Three sector-shaped drive housings stand round the axis of a motion platform, and each needs a support between floor and lid at its narrow inner end. The two plates are 90 mm apart, start at 15 mm from the axis and have flanks 0.5 mm inside the planes at 40° each side of the housing's middle, with heat sinks flat against them; a cable slot in the floor begins at radius 37.7 mm, chamfer included. The lid brings six stainless M4 screws, at radius 23 mm and ±20°, and at radius 30.5 mm and ±10° and ±30°. The floor brings two stainless M4 screws at radius 27 mm and ±20°, and two 3 mm dowels on the middle line at radii 20 and 31 mm. The support sees screw clamping and handling knocks but no drive thrust, in a dry room. Yearly need: 180.

The post has to hold the plates parallel and take eight screws in a small plan. I fill the sector between radii 15 and 36 mm, which keeps 1.7 mm clear of the cable slot, and set the flanks 0.5 mm inside the 40° planes. The tightest lid thread still has 2.8 mm of metal to the flank.

It is milled from solid 303 stainless, which cuts well and needs no plating. Its M4 threads stand repeated opening only with anti-seize paste on the screws, since stainless galls on stainless. The threads are 10 mm deep at both ends.

Two round holes would fight any error in the dowels' spacing. The inner dowel therefore gets a reamed hole and the outer one a slot along the radius, with 0.5 mm of freedom each way. Together they still fix position and angle.

CAD program (CadQuery, mm):

```python
"""Tip post."""

import math
import cadquery as cq

PITCH = {1.6: 0.35, 2: 0.4, 2.5: 0.45, 3: 0.5, 4: 0.7, 5: 0.8, 12: 1}
POINT = 0.3  # height of a 118 degree drill point, in diameters
LEAD_IN = 0.3
SLIP = 0.02
PIN_D = 3
PIN_DEPTH, PIN_FLOAT = 4.5, 0.5  # of a pair of dowels, one sits in a round hole and the other may float each way in a slot
DRIVE_ANGLE = 20  # each side of a housing's middle; also half a drive's sector
FLANK_ANGLE = 2 * DRIVE_ANGLE
FLANK_SET = 0.5  # the flanks lie this far inside their radial planes
TIP_R, POST_R = 15, 36
WALL_H = 90
LID_TIP_SCREWS = [(23, 20), (30.5, 10), (30.5, 30)]  # radius and angle, each side
FLOOR_TIP_SCREWS = [(27, 20)]
POST_PINS = [(20, 0), (31, 0)]
M4_DEPTH = 10


def polar(radius, angle):
    return radius * math.cos(math.radians(angle)), radius * math.sin(math.radians(angle))


def turned(point, angle):
    x, y = polar(1, angle)
    return point[0] * x - point[1] * y, point[0] * y + point[1] * x


def both_sides(rows):
    return [polar(radius, side * angle) for radius, angle in rows for side in (1, -1)]


def on_top(points, z):
    return cq.Workplane("XY", origin=(0, 0, z)).pushPoints(points)


def underneath(points):
    return cq.Workplane(cq.Plane((0, 0, 0), (1, 0, 0), (0, 0, -1))).pushPoints(points)


def stepped_hole(places, *rows):
    """A round hole by its rows of diameter and depth, at each of the places."""
    corners = [(0, -rows[0][1])] + [(d / 2, -depth) for d, depth in rows]
    hole = cq.Workplane("XZ").polyline(corners).close().revolve(360, (0, 0, 0), (0, 1, 0)).val()
    return places.eachpoint(lambda loc: hole.moved(loc), True)


def tap_drill(m):
    return round(m - PITCH[m], 2)


def drill_depth(m, depth):
    return depth + 2 * PITCH[m]


def tapped_hole(places, m, depth):
    sink, core, end = m + PITCH[m], tap_drill(m), drill_depth(m, depth)
    return stepped_hole(
        places, (sink, 0), (m, (sink - m) / 2), (m, depth), (core, depth), (core, end), (0, end + POINT * core)
    )


def pin_hole(places, d, depth):
    """Reamed, in a drilled hole that runs on a little."""
    drill = round(d - 0.2, 1)
    return stepped_hole(
        places,
        (d + 2 * LEAD_IN, 0),
        (d, LEAD_IN),
        (d, depth),
        (drill, depth),
        (drill, depth + 0.6),
        (0, depth + 0.6 + POINT * drill),
    )


def pin_slot(place, play=PIN_FLOAT):
    """The room for a dowel that is free along x, with its lead-in."""
    width = PIN_D + SLIP
    mouth = width + 2 * LEAD_IN
    lead_in = (
        cq.Workplane("XY")
        .slot2D(2 * play + mouth, mouth)
        .workplane(offset=LEAD_IN)
        .slot2D(2 * play + width, width)
        .loft()
    )
    slot = cq.Workplane("XY").slot2D(2 * play + width, width).extrude(PIN_DEPTH)
    return slot.union(lead_in).translate((*place, 0))


def sector(inner, outer):
    """A housing's plan between two radii."""
    (x0, y0), (x1, y1) = [
        turned((math.sqrt(r**2 - FLANK_SET**2), -FLANK_SET), FLANK_ANGLE) for r in (inner, outer)
    ]
    return (
        cq.Workplane("XY")
        .moveTo(x0, -y0)
        .lineTo(x1, -y1)
        .threePointArc((outer, 0), (x1, y1))
        .lineTo(x0, y0)
        .threePointArc((inner, 0), (x0, -y0))
        .close()
    )


hole_place, slot_place = [polar(*pin) for pin in POST_PINS]

result = (
    sector(TIP_R, POST_R)
    .extrude(WALL_H)
    .cut(tapped_hole(on_top(both_sides(LID_TIP_SCREWS), WALL_H), 4, M4_DEPTH))
    .cut(tapped_hole(underneath(both_sides(FLOOR_TIP_SCREWS)), 4, M4_DEPTH))
    .cut(pin_hole(underneath([hole_place]), PIN_D + SLIP, PIN_DEPTH))
    .cut(pin_slot(slot_place))
)
```
